A flight pack, 61 x 17.5 mm with a soft sleeve, is strapped against the underside of a quadcopter's metal frame. It must not slide in a hard turn, and no screw head may dent it. Design what lies between.

From the middle of the motor pattern, y aft:
- Screw heads, 3.8 across and 1 high, stand under the frame at (0, -21), (0, 15), (±10.75, -27) and (±10.75, 21).
- A cable tie crosses under the frame at y 26.5.
- With the pack off, a USB plug with a grip of 11 x 8 comes up at (0, -15.5).

The owner should be able to replace the part. Volume is 12,000 a year.

Grip and clearance both point to a sheet of rubber: EPDM, 3 mm thick, self-adhesive, which peels off for replacement. With heads 1 mm high, the pack stays 2 mm clear of them.

The pad is 17.4 wide, about the width of the pack, and just passes the outer screw heads, which begin at x 8.85. It is 54 long, from y -30 to y 24, so it ends before the cable tie.

A 5 mm hole clears the rear middle screw. At the front, one window of 11.4 x 12.6 serves both the screw at y -21 and the USB plug's grip, and leaves 3 mm of rubber on each side. Two separate openings would leave no rubber between them.

A flat outline with two openings is cut in one stroke by a steel-rule die.

The model, in build123d:

```python
"""Battery pad."""

import math
from build123d import *

STACK_Y = -3  # middle of a square of four screws, and of the pad
STACK_HOLES = 25.5  # side of that square
STACK_REACH = STACK_HOLES / math.sqrt(2)  # the square stands on its corner, so two of its screws lie beside the pad, at x ±18
WINDOW_R = 1.5
PAD_SIZE, PAD_T, PAD_HOLE = (17.4, 54), 3, 5  # keeps the pack 2 clear of the screw heads
PAD_WINDOW = ((0, -17.4), (11.4, 12.6))  # for the front stack screw and a USB plug's grip of 11 x 8
STACK_SCREWS = [(STACK_REACH, STACK_Y), (-STACK_REACH, STACK_Y), (0, STACK_Y - STACK_REACH), (0, STACK_Y + STACK_REACH)]

with BuildPart() as pad:
    with BuildSketch():
        with Locations((0, STACK_Y)):
            RectangleRounded(*PAD_SIZE, WINDOW_R)
        with Locations(STACK_SCREWS[3]):
            Circle(PAD_HOLE / 2, mode=Mode.SUBTRACT)
        with Locations(PAD_WINDOW[0]):
            RectangleRounded(*PAD_WINDOW[1], WINDOW_R, mode=Mode.SUBTRACT)
    extrude(amount=PAD_T)

result = pad.part
```
